We need 3,200 of these a year to hold the ring handles of a machinery skate to its steel side wall, two to a handle at a pitch of 68 mm. The handle is already a closed ring of 14.3 mm bar when the lug is fitted, and its bar must turn freely with its axis parallel to the wall and 10 mm from it. A pull of up to 1,500 N can come from any direction onto one lug; the ring's bends begin 7 mm from the lug's middle plane, and an axle head that must slide out passes 24.5 mm below the bar's axis.

Because the ring is closed, a lug with a round hole could not be threaded on. This one has a slot open towards the wall. It goes over the bar from outside, and welding it to the wall closes the slot.

The slot is 15 mm high, which gives the bar 0.7 mm of play, and its round end holds the axis 10 mm out. The root is 44 mm long, so it stays clear of the axle head, and leaves a 14.5 mm leg above and below the slot. Straight sides run into a nose of 17 mm radius, with 11.5 mm of steel in front of the bar.

The lug is laser-cut from S235, 7.94 mm thick. A sideways pull sets the thickness. The bar slides until the ring's bend bears on the lug, and with the ring held out it does so at the slot's outer end, 17.5 mm from the wall: 1,500 N x 17.5 mm / 305 mm³ = 86 N/mm². Sheet of 3 mm would reach 603 and yield.

The model, in CadQuery:

```python
"""Handle lug."""

import math
import cadquery as cq

HANDLE_OFF = 10
LUG_T = 7.94
LUG_OUT = 29
LUG_ROOT = 44
LUG_NOSE = 17
LUG_SLOT = 15


def lug_outline(root, centre, nose):
    """From a root on x = 0 to a round nose."""
    lean = math.atan2(root / 2, -centre) - math.acos(nose / math.hypot(root / 2, centre))
    x, y = centre + nose * math.cos(lean), nose * math.sin(lean)
    return (
        cq.Workplane("XY")
        .moveTo(x, y)
        .lineTo(0, root / 2)
        .lineTo(0, -root / 2)
        .lineTo(x, -y)
        .threePointArc((centre + nose, 0), (x, y))
        .close()
    )


slot = (
    cq.Workplane("XY")
    .slot2D(2 * HANDLE_OFF + LUG_SLOT, LUG_SLOT)  # goes over the closed ring
    .extrude(LUG_T)
)
lug = lug_outline(LUG_ROOT, LUG_OUT - LUG_NOSE, LUG_NOSE).extrude(LUG_T).cut(slot)

result = lug
```
